We need the last wheel of a toy gearbox. It sits fast on the output shaft and turns it; the shaft drives both flanks of a walking toy.

The shaft is 2 mm steel, knurled beside a collar of 2.8 mm diameter and 0.7 mm thickness. Take the collar's knurl side as zero, positive toward the knurl (mm):

- A bearing boss faces the gear at +3.4.
- A loose gear on the same shaft ends at -1.0.
- The driving pinion has 10 teeth, module 0.5, 20°, shift +0.3. It lies 12 away and runs from -1.4 to +1.5.
- The pinion's own wheel fills the space below -1.4.
- A boss of 4.4 diameter on the pinion's axis begins at +1.7.

The reduction is 3.8. Speed is 57 rpm, and a blocked leg puts 7.8 mN·m on the shaft. The gear must always end up at the same place along it. Yearly need: 100,000.

3.8 × 10 gives 38 teeth. Blocked, they carry 7.8 / 9.5 = 0.8 N. With a face of 2.0 mm and a form factor of 0.2 the stress is 0.8 / (2 × 0.5 × 0.2) = 4 MPa, which is light for moulded acetal.

The harder job is the grip on a 2 mm shaft, where the same torque is 7.8 N at the surface. A bore of 1.98 is pressed over the knurl for about 3 mm, so the ridges bite as well as the fit. To get that length I add a hub on the boss side. It ends at +3.2 and serves as the thrust face, with 0.2 mm of play.

A counterbore 0.8 deep takes in the collar. The gear is pushed on until it stops there, so its place doesn't depend on the press. The wheel lies from -0.8 to +1.2, clear of the pinion's wheel by 0.6. The gate is sunk in a dimple in the back.

CAD program (FreeCAD, mm):

```python
"""Output gear. Pressed over the knurl until its counterbore stops on the shaft's collar.

Z points toward the knurl, as in the brief, but z = 0 is the wheel's back, at the brief's -0.8.
OUTPUT_GEAR_Z and OUTPUT_HUB_Z count from the toy's middle plane; only their difference matters here.
"""

import math
import FreeCAD as App
import Part
from FreeCAD import Vector

RIB_DRAFT = 0.6
SHAFT_GRIP = 0.02
PRESSURE_ANGLE = math.radians(20)
FINE, FINE_SHIFT, FINE_BACKLASH = 0.5, 0.3, 0.12  # the backlash comes off the wheels' teeth
WHEEL_TEETH = 38
OUTPUT_GEAR_Z = 7.7
OUTPUT_GEAR_WIDTH = 2.0
OUTPUT_HUB_Z = 11.7
SHAFT_D = 2.0
SHAFT_BOSS_R = 2.2
OUTPUT_COLLAR_D, OUTPUT_COLLAR = 2.8, 0.8
GATE_DIMPLE, GATE_DEPTH, WEB_GATE = 1.4, 0.4, 3.9  # a gate's scar lies sunk, at this radius, clear of what runs


def polar(distance, angle):
    return Vector(distance * math.cos(math.radians(angle)), distance * math.sin(math.radians(angle)), 0)


def gear_outline(module, teeth, shift, backlash):
    """Involute spur teeth, pressure angle 20 degrees."""
    pitch = module * teeth / 2
    base, root, tip = pitch * math.cos(PRESSURE_ANGLE), pitch - module * (1.25 - shift), pitch + module * (1 + shift)
    middle = 0.6 * base + 0.4 * tip

    def flank(r, side, turn):
        roll = math.acos(min(base / r, 1))
        half = (math.pi / 2 + 2 * shift * math.tan(PRESSURE_ANGLE) - backlash / module) / teeth
        return polar(r, turn + side * math.degrees(half + math.tan(PRESSURE_ANGLE) - PRESSURE_ANGLE - math.tan(roll) + roll))

    edges = []
    step = 360 / teeth
    for i in range(teeth):
        turn = i * step
        # the flanks run radially from the root to the base circle
        edges += [
            Part.LineSegment(flank(root, -1, turn), flank(base, -1, turn)).toShape(),
            Part.Arc(flank(base, -1, turn), flank(middle, -1, turn), flank(tip, -1, turn)).toShape(),
            Part.LineSegment(flank(tip, -1, turn), flank(tip, 1, turn)).toShape(),
            Part.Arc(flank(tip, 1, turn), flank(middle, 1, turn), flank(base, 1, turn)).toShape(),
            Part.LineSegment(flank(base, 1, turn), flank(root, 1, turn)).toShape(),
            Part.Arc(flank(root, 1, turn), polar(root, turn + step / 2), flank(root, -1, turn + step)).toShape(),
        ]
    return Part.Face(Part.Wire(edges))


def post(at, radius, root_z, tip_z, draft=RIB_DRAFT):
    """A drafted round post with that radius at its tip."""
    height = tip_z - root_z
    return Part.makeCone(radius + height * math.tan(math.radians(draft)), radius, height, Vector(*at, root_z))


def bore(diameter, mouth_z, end_z, lead):
    """The room of a round hole with a lead-in at its mouth."""
    r = diameter / 2
    wall = [(r + lead, mouth_z), (r, mouth_z + lead), (r, end_z)]
    points = [Vector(x, 0, z) for x, z in [(0, mouth_z), *wall, (0, end_z), (0, mouth_z)]]
    return Part.Face(Part.makePolygon(points)).revolve(Vector(0, 0, 0), Vector(0, 0, 1), 360)


def gate_dimple():
    """The room of the recess round a gear's gate, in its back, at z = 0."""
    return post((0, WEB_GATE), GATE_DIMPLE / 2 - 0.1, 0, GATE_DEPTH, 15)


gear = gear_outline(FINE, WHEEL_TEETH, -FINE_SHIFT, FINE_BACKLASH).extrude(Vector(0, 0, OUTPUT_GEAR_WIDTH))
gear = gear.fuse(post((0, 0), SHAFT_BOSS_R, OUTPUT_GEAR_WIDTH, OUTPUT_HUB_Z - OUTPUT_GEAR_Z)).removeSplitter()
gear = gear.cut(post((0, 0), OUTPUT_COLLAR_D / 2 + 0.15, 0, OUTPUT_COLLAR))
gear = gear.cut(bore(SHAFT_D - SHAFT_GRIP, OUTPUT_COLLAR, OUTPUT_HUB_Z - OUTPUT_GEAR_Z, 0.15))
gear = gear.cut(gate_dimple())

result = gear
Part.show(result)
```
